Design the piece that carries a humanoid robot's hip drive and joins it to the central pelvis box. There is one on each side, so 200 a year. Sizes are for the left, from the middle of the hip pitch axis: x outward, y back, z up.

The drive's front face lies at x = 63, and the drive reaches 58 mm inward. Its body is 88.4 mm across and its nose 63 x 2. It takes six M4 on a 75 mm circle, 30 degrees off the y axis, and a 4 mm dowel on that axis, to the rear. The right drive is the left one turned half round about z. The leg turns outside x = 70.5.

The box's wall is the plane x = 41.5, from z = 35 to 102. It has M5 threads at y = ±36, z = 44 and 94, and 5 mm dowels at y = ±36, z = 69, which stand out 9 mm. Two covers screw on at x = 55, y = ±18, z = 80.

The leg can put 160 N·m into the drive about x or y.

The load has to step from a plate outside the drive to a wall above it. I mill that step from solid 7075-T6, as a screwed joint there would sit at the worst place.

The drive bolts to a 7 mm plate, which ends 0.5 mm short of the turning leg. Above the barrel a curved bridge, about 62 mm wide and 10 thick, leads back to a flange on the box. Taken as flat, it sees 160,000 / (62 x 9.8² / 6) = 161 MPa at peak torque, about a third of the alloy's yield. The plate is thinner, and where it joins the bridge it sees 160,000 / (62 x 7² / 6) = 316 MPa, nearly two thirds of yield. The inner corner there is drawn sharp; it must be milled with a 1 mm radius, for which the 1 mm gap round the drive leaves room.

The flange is 10.5 mm thick. Its M5 heads are sunk to a 5.5 mm floor, and the dowels slide in, so that the side comes off for service. Between the posts for the cover screws a 24 x 28 mm window takes out metal.

The outline is symmetric front to back. As the right drive is turned round too, one part number serves both hips.

CAD program (CadQuery, mm):

```python
"""Pelvis side. Both sides are one piece, turned round."""

import math
import cadquery as cq

PITCH = {2.5: 0.45}
CLEARANCE_HOLE = {4: 4.5, 5: 5.5}
COUNTERBORE = {4: 7.5, 5: 9}
SLIP = 0.04
DOWEL_FIT = 0.02
FRONT_DOWEL = 0
LARGE = dict(body=88.4, nose=63, front=(4, 75), plate=7, dowel=4)
HIP_FACE_X = 63


def polar(radius, degrees):
    return radius * math.cos(math.radians(degrees)), radius * math.sin(math.radians(degrees))


def belt(plane, *wheels):
    """The outline of a belt run anticlockwise round (a, b, radius)."""
    runs = []
    for (a, b, r), (c, d, s) in zip(wheels, wheels[1:] + wheels[:1]):
        out = math.degrees(math.atan2(d - b, c - a) - math.acos((r - s) / math.hypot(c - a, d - b)))
        (u, v), (p, q) = polar(r, out), polar(s, out)
        runs.append(((a + u, b + v), (c + p, d + q), out))
    outline = plane.moveTo(*runs[-1][1])
    for (a, b, r), (_, _, before), (start, end, after) in zip(wheels, runs[-1:] + runs, runs):
        u, v = polar(r, before + (after - before) % 360 / 2)
        outline = outline.threePointArc((a + u, b + v), start).lineTo(*end)
    return outline.close()


def across(x):
    """The plane at x, drawn on in (y, z)."""
    return cq.Workplane("YZ", origin=(x, 0, 0))


def block(x0, x1, y0, y1, z0, z1):
    return cq.Workplane("XY").box(x1 - x0, y1 - y0, z1 - z0, centered=False).translate((x0, y0, z0))


COVER_THREAD = 2.5
HIP_RING_R = 46
POST_X = (41.5, 55)
POST_Y = 30
CORE_Z = (35, 102)
WING_X = 52
WING_Y = 42
WING_TOP = 100
COVER_MOUNTS = [(-18, 80), (18, 80)]
PELVIS_SCREWS = [(y, z) for y in (-36, 36) for z in (44, 94)]
PELVIS_DOWELS = [(y, 69) for y in (-36, 36)]
PELVIS_DOWEL = (5, 20)
PELVIS_FLOOR = 5.5

outer = HIP_FACE_X + LARGE["plate"]
wing_t = WING_X - POST_X[0]

# The hip ring, the wings and the post
side = belt(across(POST_X[0]), (0, 0, HIP_RING_R), (24, 41, 7), (0, 20, 35), (-24, 41, 7)).extrude(outer - POST_X[0])
side = side.union(block(POST_X[0], WING_X, -WING_Y, WING_Y, CORE_Z[0], WING_TOP).edges("|X").fillet(6))
side = side.union(block(*POST_X, -POST_Y, POST_Y, CORE_Z[0], WING_TOP))

# Room for the module's body, and the window in the post
side = side.cut(across(POST_X[0]).circle(LARGE["body"] / 2 + 1).extrude(HIP_FACE_X - POST_X[0]))
side = side.cut(block(POST_X[0], HIP_FACE_X, -50, 50, -50, CORE_Z[0]))
side = side.cut(block(*POST_X, -12, 12, 62, 90).edges("|X").fillet(6.5))

# The bore for the module's nose, its sunk screws and its dowel
thread, screw_circle = LARGE["front"]
side = (
    side.copyWorkplane(across(outer))
    .pushPoints([(0, 0)])
    .hole(LARGE["nose"] + SLIP, LARGE["plate"])
    .copyWorkplane(across(outer))
    .polarArray(screw_circle / 2, 30, 360, 6)
    .cboreHole(CLEARANCE_HOLE[thread], COUNTERBORE[thread], thread, LARGE["plate"])
    .copyWorkplane(across(outer))
    .pushPoints([polar(screw_circle / 2, FRONT_DOWEL)])
    .hole(LARGE["dowel"] + DOWEL_FIT, LARGE["plate"])
)

# Screws and dowels through the wings
side = (
    side.copyWorkplane(across(WING_X))
    .pushPoints(PELVIS_SCREWS)
    .cboreHole(CLEARANCE_HOLE[5], COUNTERBORE[5], wing_t - PELVIS_FLOOR, wing_t)
    .copyWorkplane(across(WING_X))
    .pushPoints(PELVIS_DOWELS)
    .hole(PELVIS_DOWEL[0] + DOWEL_FIT, wing_t)
)

# Blind threads for the covers; the tap drill runs on for two pitches
side = (
    side.copyWorkplane(across(POST_X[1]))
    .pushPoints(COVER_MOUNTS)
    .hole(COVER_THREAD, 5)
    .copyWorkplane(across(POST_X[1]))
    .pushPoints(COVER_MOUNTS)
    .hole(COVER_THREAD - PITCH[COVER_THREAD], 5 + 2 * PITCH[COVER_THREAD])
)

result = side
```
